- Rear skin of an indoor robot's base, removed to change the battery.
- Datum: x from the middle, y back from the axle, z from the floor.
- Meets the front skin at y 32: 410 wide at z 213.5, drawing in 1.5° a side down to z 27.5. The back, with its bumper, may reach y 225.
- Screws: M4 nuts in steel flanges at y 208: x ±50, z 50 and x ±105, z 184.
- Charging-contact carrier, 124 × 46, at z 88, flush outside, with screws at x ±70.
- Fan, 50 square, holes 40 apart, at x −106, z 145, outer face at y 209; air enters on the other side.
- Two brake knobs, 18 across, at x ±100, z 87, ending at y 219, to be gripped by hand.
- Access to the electronics at z 150, with a cover 150 × 58.
- Casters swivel close inside the lower edge.
- A bumper strip, 8 high and 5 thick, is stuck round the outside at z 40. Its lead goes in at x −70.
- Two pillars of the tower stand just above the top edge, one at each flank, as far back as y 48.
- Wet wiping. 2,000 a year.

I mould this shell in ABS, 3 mm thick, and pull it from the mould backward. All openings in the back face then form without slides, and the flanks get 0.6° of draft from the seam.

Four wells reach in from the back, at y 220, to the flanges at y 208. Their floors are 2.5 thick, so the screws clamp plastic on steel and the heads disappear. Once its leads are unplugged, four screws free the whole shell for a battery change.

The knobs must not stand out, yet fingers have to get round them. Each sits in a dish 42 across and 12 deep.

The cover drops into a recess 2.5 deep round its opening, and the contact carrier fills a cut-out. Carrier, cover and fan screw into moulded bosses. Seven slots, 3 high, serve the fan, and seven more on the other side let air in. The fan stands 8 off the wall. With open sides, 4 × 50 × 8 = 1600 mm² would lead back inside, against 798 mm² through its slots, so much of the warm air would return. Four ribs, 1.5 thick at the wall and 8 deep, therefore run from boss to boss and frame the air's way from the fan's face to the wall. The frame is 48 across outside. At the fan's own 50, a gap of 23.5 − 20 − 3.25 = 0.25 mm would stay between ribs and bosses, too thin for the mould's steel; at 48 they grow into each other.

Lips turned inward stiffen the top and bottom edges. The lower one is narrower, to leave the casters room.

CAD program (CadQuery, mm):

```python
"""Base back shell."""

import math
import cadquery as cq

HALF_W, HALF_D, CORNER_R = 205, 220, 70
WALL = 3
DRAFT = 1
RIB_T, WELL_T = 1.5, 2.5
SKIRT_Z, SKIRT_SEAM_Y, SKIRT_DRAFT, SKIRT_TUCK, SKIRT_LIP = (27.5, 213.5), 32, 0.6, 1.5, 13  # the flanks are drafted from the seam
SKIRT_HEM, HEM_RELIEF = 9, 2.5  # the lower lip leaves the casters room to swivel
DISH_D = 54
DISH_FLOOR_D = 40
DISH_DEPTH = 16
COLLAR_Z = (241, 264)
PILLAR_Y = (-122, 48)
HATCH, HATCH_T, HATCH_Z, HATCH_SCREW_X, HATCH_BOSS_L = (150, 58), 2.5, 150, 68, 8
FAN_X, FAN_Z, FAN_PITCH, FAN_Y, FAN_FRAME = 106, 145, 40, 209, 48
CONTACT_Z = 88
CONTACT_BLOCK, CONTACT_SCREW_X, CONTACT_EAR_Y = (124, 46), 70, 209
REAR_SCREWS = [(-50, 50), (50, 50), (-105, 184), (105, 184)]
KNOB_Z = 87
KNOB_D = 18
KNOB_DISH_D = 42
KNOB_DISH_DEPTH = 12
BUMPER_W = 8
REAR_BUMPER_Z = 40
BUMPER_LEAD_X = -70
PLATE_T = 3
BOTTOM_Z = 33
DECK_Z = 195
REAR_FLANGE_Y = 208
LEAD_X = 100
BOTTOM_TOP = BOTTOM_Z + PLATE_T
CLEARANCE = {3: 3.4, 4: 4.5, 5: 5.5, 6: 6.6, 8: 9}
PILOT = 2.3
SIDES = (-1, 1)
FRONT = (0, -1, 0)
BACK = (0, 1, 0)


def slope(degrees):
    return math.tan(math.radians(degrees))


def grid(along_x, along_y, x=0, y=0):
    return [(x + i * along_x / 2, y + j * along_y / 2) for i in SIDES for j in SIDES]


def spots(one, where, way):
    """Copies of a feature at a list of points, with its z along way."""
    places = [cq.Location(cq.Plane(point, (1, 0, 0), way)) for point in where]
    return cq.Workplane(obj=cq.Compound.makeCompound([one.moved(place) for place in places]))


def peg(where, way, d, length, taper=0):
    """Round bosses or holes that narrow along way by taper degrees."""
    if taper:
        one = cq.Solid.makeCone(d / 2, d / 2 - length * slope(taper), length)
    else:
        one = cq.Solid.makeCylinder(d / 2, length)
    return spots(one, where, way)


def pad(where, way, size, length, r=0, taper=0):
    """Rectangular pads, ribs or pockets, with corner radius r or narrowing along way by taper degrees."""
    one = cq.Workplane("XY").rect(*size)
    if taper:
        less = length * slope(taper)
        one = one.workplane(offset=length).rect(size[0] - 2 * less, size[1] - 2 * less).loft(ruled=True)
    else:
        one = one.extrude(length)
        if r:
            one = one.edges("|Z").fillet(r)
    return spots(one.val(), where, way)


def boss(tips, way, length, d=6.5, pilot=PILOT):
    """Moulded screw bosses from their tips along way to the wall, with cored pilot holes."""
    return peg(tips, way, d, length + 0.5, -DRAFT).cut(peg(tips, way, pilot, length, 0.6))


def skirt_flank_x(y, z):
    return HALF_W - abs(y - SKIRT_SEAM_Y) * slope(SKIRT_DRAFT) - (SKIRT_Z[1] - z) * slope(SKIRT_TUCK)


def skirt_section(run, inset):
    """The outline of the skirt at run behind the seam."""
    less = inset + run * slope(SKIRT_DRAFT)
    flank = [(skirt_flank_x(SKIRT_SEAM_Y + run, z) - inset, z) for z in (SKIRT_Z[0] + less, SKIRT_Z[1] - less)]
    return flank + [(-x, z) for x, z in flank[::-1]]


def skirt_body(inset=0):
    """The back half of the skirt, drafted from the seam."""
    length = HALF_D - SKIRT_SEAM_Y - inset
    square = (
        cq.Workplane("XZ", origin=(0, SKIRT_SEAM_Y, 0))
        .polyline(skirt_section(0, inset)).close()
        .workplane(offset=-length)
        .polyline(skirt_section(length, inset)).close()
        .loft(ruled=True)
        .edges(">Y").edges("<X or >X").fillet(CORNER_R - inset)
    )
    body = square
    for z, r in zip(SKIRT_Z, (6, 5)):
        body = (
            body.edges()
            .filter(lambda e: abs(e.Center().z - z) < 8 and abs(e.Center().y - SKIRT_SEAM_Y) > 1)
            .fillet(r - inset)
        )
    if not inset:
        under_pillars = square.intersect(
            cq.Workplane("XY", origin=(0, PILLAR_Y[0], DECK_Z)).box(
                2 * HALF_W + 2, PILLAR_Y[1] - PILLAR_Y[0], COLLAR_Z[0] - DECK_Z, centered=(True, False, False)
            )
        )
        body = body.union(under_pillars)
    return body


def skirt_opening(inset, z0, z1, relief=0):
    waist, end = HALF_W - inset, HALF_D - inset + relief
    right = [(waist - (end + SKIRT_SEAM_Y) * slope(SKIRT_DRAFT), -end), (waist, SKIRT_SEAM_Y), (waist - (end - SKIRT_SEAM_Y) * slope(SKIRT_DRAFT), end)]
    return (
        cq.Workplane("XY", origin=(0, 0, z0))
        .polyline(right + [(-x, y) for x, y in right[::-1]]).close()
        .extrude(z1 - z0)
        .edges("|Z").edges("<Y or >Y").fillet(CORNER_R - inset)
    )


DISH_TAPER = math.degrees(math.atan((DISH_D - DISH_FLOOR_D) / 2 / DISH_DEPTH))
HATCH_PILOTS = [(s * HATCH_SCREW_X, HALF_D - HATCH_T, HATCH_Z) for s in SIDES]


def knobs(y):
    return [(s * LEAD_X, y, KNOB_Z) for s in SIDES]


inner = HALF_D - WALL
hatch_tips = [(x, y - HATCH_BOSS_L, z) for x, y, z in HATCH_PILOTS]
shell = (
    skirt_body()
    .cut(skirt_body(WALL))
    .cut(skirt_opening(SKIRT_LIP, DECK_Z, COLLAR_Z[0]))
    .cut(skirt_opening(SKIRT_HEM, 0, BOTTOM_TOP, HEM_RELIEF))
    .union(pad([(0, inner + 0.5, HATCH_Z)], FRONT, (HATCH[0] + 5, HATCH[1] + 5), 2.5, 8))
    .cut(pad([(0, HALF_D, HATCH_Z)], FRONT, (HATCH[0] + 0.6, HATCH[1] + 0.6), HATCH_T, 6))
    .cut(pad([(0, HALF_D, HATCH_Z)], FRONT, (HATCH[0] - 28, HATCH[1] - 8), 6, 4))
    .cut(pad([(0, HALF_D, CONTACT_Z)], FRONT, (CONTACT_BLOCK[0] + 0.6, CONTACT_BLOCK[1] + 0.6), WALL, 6))
    .union(boss(hatch_tips, BACK, HATCH_BOSS_L - 2))
    .cut(peg(hatch_tips, BACK, PILOT + 0.1, HATCH_BOSS_L, 0.6))  # right through boss and ledge
    .union(peg(knobs(HALF_D - 1), FRONT, KNOB_DISH_D + 2 * WALL, KNOB_DISH_DEPTH + WALL - 1, DISH_TAPER))
    .cut(peg(knobs(HALF_D), FRONT, KNOB_DISH_D, KNOB_DISH_DEPTH, DISH_TAPER))
    .cut(peg(knobs(HALF_D), FRONT, KNOB_D + 3, 2 * KNOB_DISH_DEPTH))
    .cut(peg([(BUMPER_LEAD_X, HALF_D, REAR_BUMPER_Z)], FRONT, BUMPER_W - 2, WALL))
    .union(boss([(s * CONTACT_SCREW_X, CONTACT_EAR_Y, CONTACT_Z) for s in SIDES], BACK, inner - CONTACT_EAR_Y))
)

for rows, length in ((range(-2, 3), 42), ((-3, 3), 28)):  # air leaves by the fan at x -106, and comes in at x 106
    shell = shell.cut(pad([(s * FAN_X, HALF_D, FAN_Z + 6 * row) for s in SIDES for row in rows], FRONT, (length, 3), WALL))

rib = (FAN_FRAME - RIB_T) / 2  # ribs from boss to boss keep the fan's air from turning back inside
rib_h = inner + 0.5 - FAN_Y
shell = (
    shell
    .union(boss([(x, FAN_Y, z) for x, z in grid(FAN_PITCH, FAN_PITCH, -FAN_X, FAN_Z)], BACK, inner - FAN_Y))
    .union(pad([(s * rib - FAN_X, inner + 0.5, FAN_Z) for s in SIDES], FRONT, (RIB_T, FAN_PITCH), rib_h, taper=DRAFT))
    .union(pad([(-FAN_X, inner + 0.5, FAN_Z + s * rib) for s in SIDES], FRONT, (FAN_PITCH, RIB_T), rib_h, taper=DRAFT))
)

# Moulded screw wells whose floors bear at the rear flange, and which open through the back
well_d, well_depth = 9, HALF_D - REAR_FLANGE_Y
seats = [(x, REAR_FLANGE_Y, z) for x, z in REAR_SCREWS]
shell = (
    shell
    .union(peg(seats, BACK, well_d + 4, well_depth - 1, -2 * DRAFT))
    .cut(peg([(x, y + WELL_T, z) for x, y, z in seats], BACK, well_d, well_depth, -2 * DRAFT))
    .cut(peg(seats, BACK, CLEARANCE[4], WELL_T))
)

result = shell
```
